Design the stem on which a floor robot's front caster swivels. Heights are from the floor, on the swivel axis.

A plastic fork, moulded round the stem, holds it from z 24.5 to 31 and passes the load up. Above it, a blind hole in the plastic chassis runs from z 33 to 52; it is 5.15 mm wide at its closed end and 5.5 at its mouth. The stem must turn freely there for the robot's whole life. A bought split ring, 4.5 mm inside, 5.3 outside and 1.8 long, grips the hole near z 46 and must keep the stem from dropping out when the robot is lifted.

Worst load: 40 N upward, 7.5 mm off the axis, with 20 N sideways at z 11, both bending it the same way. Damp floors. 300,000 a year.

At the hole's mouth the bending moment is 40 × 7.5 + 20 × 22 = 740 N mm. A 5 mm stem has a section modulus of 12.3 mm³, so it sees 60 MPa. A groove to 4.2 mm inside the fork sees at most 650 / 7.3 = 89 MPa. Plain low-carbon steel carries both.

That allows cold heading from wire, much cheaper than turning at this number. The 8 mm collar, 1.2 thick, takes only 3.1 mm of wire length and forms in one blow. It sits on the fork at z 31 and passes the weight down. A 4.2 mm groove from z 27 to 28.5 lets the fork's plastic lock in.

The upper end is rounded and bears on the closed end of the hole at z 52. There it turns with little friction, and the collar stays 0.8 mm clear of the chassis. A second 4.2 mm groove, 2.4 long, gives the ring 0.6 mm of play, so the ring stands still while the stem turns. Both grooves are rolled. Zinc plating handles the damp.

CAD program (build123d, mm):

```python
"""Caster stem."""

import math
from functools import cache
from build123d import *

DRAFT = 0.6
FORK_Z = 24.5
STEM_Z = 31
STEM_TOP = 52


def disc(d, *places):
    with BuildSketch() as outline:
        with Locations(*places or [(0, 0)]):
            Circle(d / 2)
    return outline.sketch


def ring(outside, inside, *places):
    return disc(outside, *places) - disc(inside, *places)


def poly(*points, r=0):
    if sum(a[0] * b[1] - a[1] * b[0] for a, b in zip(points, points[1:] + points[:1])) < 0:
        points = points[::-1]
    with BuildSketch() as outline:
        Polygon(*points, align=None)
        if r:
            fillet(outline.vertices(), r)
    return outline.sketch


def prism(outline, z0, z1, lean=DRAFT, on=Plane.XY):
    """The outline drawn from level z0 to z1. Its sides close in by lean on the way; walls to 3 mm stay square."""
    way, solids = on.z_dir * math.copysign(1, z1 - z0), []
    for face in outline.faces():
        solid = Solid.extrude(on.offset(z0) * face, way * abs(z1 - z0))
        if lean and (abs(z1 - z0) > 3 or lean != DRAFT):
            solid = solid.draft([f for f in solid.faces() if abs(f.normal_at().dot(way)) < 0.5], Plane(on.offset(z0).origin, z_dir=way), lean)
        solids.append(solid)
    return Part(solids)


def lathed(profile, *places):
    """A profile of (radius, height), turned about an upright axis at each place."""
    face = Plane.XZ * (poly(*profile) if isinstance(profile, list) else profile).face()
    return Part([Pos(*p) * Solid.revolve(face, 360, Axis.Z) for p in places or [(0, 0)]])


def pocket(outline, z0, z1, lean=DRAFT, on=Plane.XY):
    add(prism(outline, z0, z1, lean, on).solids(), mode=Mode.SUBTRACT)


STEM_PROFILE = [(0, FORK_Z), (2.1, FORK_Z), (2.5, FORK_Z + 0.4), (2.5, STEM_Z), (4, STEM_Z), (4, STEM_Z + 1.2), (2.5, STEM_Z + 1.2), (2.5, STEM_TOP - 1.2), (1.7, STEM_TOP - 0.45), (0.6, STEM_TOP), (0, STEM_TOP)]
GRIP_RING_Z = STEM_TOP - 7
GRIP_RING = (5.3, 4.5, 1.8)
STEM_GROOVES = [(4.2, FORK_Z + 2.5, FORK_Z + 4), (4.2, GRIP_RING_Z - 0.3, GRIP_RING_Z + GRIP_RING[2] + 0.3)]  # an anchor in the fork, and the seat of the grip ring


@cache
def make_caster_stem():
    with BuildPart() as stem:
        add(lathed(STEM_PROFILE))
        for d, *levels in STEM_GROOVES:
            pocket(ring(6, d), *levels)
    return stem.part


result = make_caster_stem()
```
